Design the front frame of a 13.3-inch touchscreen head on a baggage cart, 3,000 a year. Sizes are from the centre of the glass's front. The touch glass is 320.6 x 193.6 x 1.8 mm, with corners of 11.8 mm radius, and is taped in from the front; its ribbon leaves 55 mm to the right and 91.5 mm up. The display, 300.3 x 177 x 3 mm with a lit area of 293.8 x 165.2 mm, is taped in from behind. Eight M3 screws come from the rear at x ±154.1 and y −83, −47, 16 and 79, through seats 25.6 mm behind the front. The housing behind is 321 mm wide at its back, with its top edge 97 mm up and top corners of 12 mm radius, and is 0.4 mm smaller all round at its front face, 7 mm behind the glass's front; it runs on below the frame, and its front has a 7.8 mm hole for a post in line with each screw. A foam strip 2 mm wide, squeezed from 2.5 to 1.75 mm, seals the joint. It must shed rain and bear 150 N on a side edge.

Glass and display go in from opposite faces, so the frame has a ledge between them, 1.6 mm thick. The glass's bed is 1.8 mm deep, so the glass lies flush but for its tape, which lifts it by 0.1 to 0.2 mm. The window, 295 x 166.5 mm, stays 0.6 mm clear of the lit area, and a slot passes the ribbon.

Eight posts, 7.4 mm across and about 22 mm long, reach back to the screw seats, so a push on the edge goes down them. They carry M3 inserts, because screws cut straight into plastic wear each time the head is opened. The side posts stand 0.25 mm from the display and place it sideways; four short ribs place it up and down.

The frame is 325 x 198 mm and 7 mm thick. A land set back 1.75 mm fixes the foam's squeeze, and a skirt laps 3 mm over the housing's sides and top to shed rain. PC-ABS is tough enough for a thin frame, and moulding forms all this in one piece, with the posts drafted 0.55°.

The model, in CadQuery:

```python
"""Bezel: x to the right, y up the screen, z out of the glass.
The origin is in the plane of the glass's front, at the middle of the frame's lower edge: 99 below the glass's centre."""

import math
import cadquery as cq

SIDES = (-1, 1)
HEAD_W, HEAD_L, HEAD_R, BEZEL_T, GLASS_T = 325, 198, 14, 7, 1.8
SCREEN_W, SCREEN_L = 295, 166.5  # window: 0.6 clear all round the lit area of a 13.3-inch 16:9 panel
LCD_W, LCD_L, LCD_T, LCD_PLAY, LEDGE_T = 300.3, 177, 3, 0.25, 1.6
FLEX_AT, FLEX_SLOT = (55, 190.5), (26, 2.4)  # for the touch sensor's tail
CONSOLE_W = 321
HEAD_T = 31
SHELL_T = 2
SHELL_FLOOR = SHELL_T - HEAD_T
BEZEL_RIM = (HEAD_W - CONSOLE_W) / 2
BEZEL_LAP = 3
HEAD_SEAL_IN = 2.6
HEAD_SEAL_W = 2
HEAD_SEAL_FITTED = 1.75
HEAD_POST_D = 7.4
HEAD_SCREWS = [(s * (LCD_W / 2 + LCD_PLAY + HEAD_POST_D / 2), y) for s in SIDES for y in (16, 52, 115, 178)]
SPREADER_T = 3.42


def tan(degrees):
    return math.tan(math.radians(degrees))


def centred(width, length, r=0):
    outline = cq.Sketch().rect(width, length)
    return outline.vertices().fillet(r) if r else outline


def block(x, y, width, length, r, z0, z1, draft):
    """The outline drawn from z0 to z1, narrowing by the draft."""
    by = abs(z1 - z0) * tan(draft)
    foot = centred(width, length, r)
    end = centred(width - 2 * by, length - 2 * by, r and r - by)
    return (
        cq.Workplane("XY", origin=(x, y, z0))
        .placeSketch(foot, end.moved(cq.Location(cq.Vector(0, 0, z1 - z0))))
        .loft(ruled=True)
    )


def bezel_plan(inset, z0, z1, draft):
    """A block on the bezel's outline moved inward; its radii follow."""
    return block(0, HEAD_L / 2, HEAD_W - 2 * inset, HEAD_L - 2 * inset, HEAD_R - inset, z0, z1, draft)


def peg(x, y, d, z0, z1, draft):
    """A round boss or pin from z0 to z1, narrowing by the draft."""
    high = abs(z1 - z0)
    return cq.Workplane(
        obj=cq.Solid.makeCone(
            d / 2, d / 2 - high * tan(draft), high, cq.Vector(x, y, z0), cq.Vector(0, 0, math.copysign(1, z1 - z0))
        )
    )


BOSS_END, LEDGE_Z = SHELL_FLOOR + SPREADER_T, -GLASS_T - LEDGE_T

bezel = bezel_plan(0, -BEZEL_T, 0, 1.5).faces(">Z").edges().fillet(0.6)
bezel = bezel.cut(bezel_plan(1.7, -GLASS_T, 1, -3))

# Inside the rim runs a land that bears the seal and ties the posts in; a skirt laps over the console's sides and top
bezel = bezel.cut(bezel_plan(BEZEL_RIM, -BEZEL_T, HEAD_SEAL_FITTED - BEZEL_T, 1.5))
bezel = bezel.cut(bezel_plan(HEAD_SEAL_IN + HEAD_SEAL_W + 0.8, -BEZEL_T, LEDGE_Z, 1.5))
skirt = (
    bezel_plan(0, -BEZEL_T, -BEZEL_T - BEZEL_LAP, 1.5)
    .cut(bezel_plan(BEZEL_RIM, -BEZEL_T, -BEZEL_T - BEZEL_LAP, -5))
    .intersect(
        block(
            0, (2 * HEAD_L + HEAD_R + 1) / 2, 2 * HEAD_W, 2 * HEAD_L - HEAD_R - 1, 0,
            -BEZEL_T, -BEZEL_T - BEZEL_LAP, 30,
        )
    )
)
bezel = bezel.union(skirt)
bezel = bezel.cut(block(0, HEAD_L / 2, SCREEN_W, SCREEN_L, 0.5, LEDGE_Z - 0.1, 0, -5))
bezel = bezel.cut(block(*FLEX_AT, *FLEX_SLOT, 1, LEDGE_Z - 0.1, 0, -5))

# The LCD is placed by the posts at its sides, and by ribs above and below it
for s in SIDES:
    for t in SIDES:
        y = HEAD_L / 2 + t * (LCD_L / 2 + LCD_PLAY + 0.7)
        bezel = bezel.union(block(s * 100, y, 30, 1.4, 0, LEDGE_Z, LEDGE_Z - LCD_T, 3))
for x, y in HEAD_SCREWS:
    bezel = bezel.union(peg(x, y, HEAD_POST_D, LEDGE_Z, BOSS_END, 0.55))
for x, y in HEAD_SCREWS:
    bezel = bezel.cut(peg(x, y, 4, BOSS_END, LEDGE_Z - 0.5, 0.55))

result = bezel
```
